- Keeps a strapped-on battery from sliding on a quadcopter's top plate. Payload 0.85 kg, with hard turns and braking.
- Self-adhesive: its flat underside is stuck to the plate's top face.
- Datum: craft centre, x right, y forward, mm; everything is mirrored in x.
- Plate edge: x = 14 from y = 28 to -22; 17 from -35.6 to -42; then from 14.8 at -45 to 10.1 at -73.3.
- Flush 6 mm screw heads at (10.2, 36.5) and (18.5, -28.5) stay free.
- Plate openings stay free, by corners:
  - 1.9,38.5; 9.6,28.8; 1.9,18.8
  - 9.2,24.6; 10.4,22.2; 10.4,6; 2.6,14.8
  - 1.9,12.2; 11,1.7; 1.9,1.7
  - 10.6,-1.4; 1.9,-1.4; 1.9,-12.2
  - 10.4,-5.6; 10.4,-26.4; 2.4,-16.3
  - 1.9,-19.4; 10.1,-29.8; 1.9,-39
  - tail: 0,-39.6; 8,-45.2; 6.7,-54.2; 4.5,-66.5; 0,-72.2
- Outdoors, -10 to 40 °C.
- 5,000 a year.

Straps press the battery down, so the pad has to turn that pressure into grip both fore and aft and sideways. Straight ribs would grip mainly across their length. These run as chevrons at 45 degrees, pointing forward, and resist both.

EPDM stays soft in the cold and stands weather. The pad is 1.8 mm thick: a 1.4 mm floor with ribs 0.4 mm high. Measured fore and aft, the ribs repeat every 1.6 mm and taper from 0.9 mm at the root to 0.4 mm at the top. The sloped flanks let the pad lift straight out of its mould.

The outline stays just inside the plate's edge, about 103 mm long and 33 mm wide. Its front is a V that follows the first opening and stops short of the screw heads. Behind y = -39.6 it splits into two legs beside the tail opening. The other five openings on each side go through the pad. A 6.4 mm hole also lies on each side at y = -37.

CAD program (build123d, mm):

```python
"""Battery pad. Soft rubber with chevron ribs that keep the battery from sliding."""

from math import sqrt
from build123d import *

LATTICE = [[(9.2, 24.6, 0.8), (10.4, 22.2, 0.8), (10.4, 6, 0.8), (2.6, 14.8, 0.8)],
           [(1.9, 12.2, 0.8), (11, 1.7, 0.8), (1.9, 1.7, 0.8)],
           [(10.6, -1.4, 0.8), (1.9, -1.4, 0.8), (1.9, -12.2, 0.8)],
           [(10.4, -5.6, 0.8), (10.4, -26.4, 0.8), (2.4, -16.3, 0.8)],
           [(1.9, -19.4, 0.8), (10.1, -29.8, 0.8), (1.9, -39, 0.8)]]
PAD_T, RIB_H, RIB_PITCH, RIB_TOP, RIB_ROOT = 1.8, 0.4, 1.6, 0.4, 0.9
PAD_EDGE = [(0, 16.6, 0.5), (9.5, 28.4, 0.5), (12.6, 32.2, 0.5), (13.7, 28, 0.5), (13.7, -33.6, 0.5), (16.7, -35.9, 0.5), (16.7, -42, 2), (14.5, -45, 2),
            (10.2, -71, 0.5), (9.2, -71.8, 0.5), (4.6, -66.5, 0.5), (6.7, -54.2, 8), (8, -45.2, 1), (0, -39.6, 1)]
PAD_HOLE_D, PAD_HOLE = 6.4, (10.2, -37)


def rounded(corners):
    """A face from corners (x, y, radius)."""
    with BuildSketch() as face:
        with BuildLine():
            FilletPolyline(*[c[:2] for c in corners], radius=[c[2] for c in corners], close=True)
        make_face()
    return face.sketch


def flipped(corners, sx=1, sy=1):
    return [(sx * x, sy * y, r) for x, y, r in corners]


def whole(half):
    """The outline whose right half is given."""
    return rounded([c for c in half if c[0] or c[2]] + flipped([c for c in half[::-1] if c[0]], sx=-1))


floor, reach = PAD_T - RIB_H, 20
first = PAD_EDGE[2][1] + reach
count = int((first - PAD_EDGE[9][1]) / RIB_PITCH)
grooves = [(first - k * RIB_PITCH - dy, z) for k in range(count)
           for dy, z in ((0, PAD_T), (RIB_TOP, PAD_T), ((RIB_ROOT + RIB_TOP) / 2, floor), (RIB_PITCH - (RIB_ROOT - RIB_TOP) / 2, floor))]
with BuildSketch(Plane.YZ) as ribs:
    Polygon((first, 0), *grooves, (grooves[-1][0], 0), align=None)
with BuildPart() as pad:
    extrude(ribs.sketch, amount=reach * sqrt(2), dir=Vector(1, -1, 0).normalized())
    with BuildSketch(Plane.XY.offset(-1)):
        add(whole(PAD_EDGE))
        add([rounded(window) for window in LATTICE], mode=Mode.SUBTRACT)
        with Locations(PAD_HOLE):
            Circle(PAD_HOLE_D / 2, mode=Mode.SUBTRACT)
    extrude(amount=PAD_T + 2, mode=Mode.INTERSECT)
    mirror(about=Plane.YZ)

result = pad.part
```
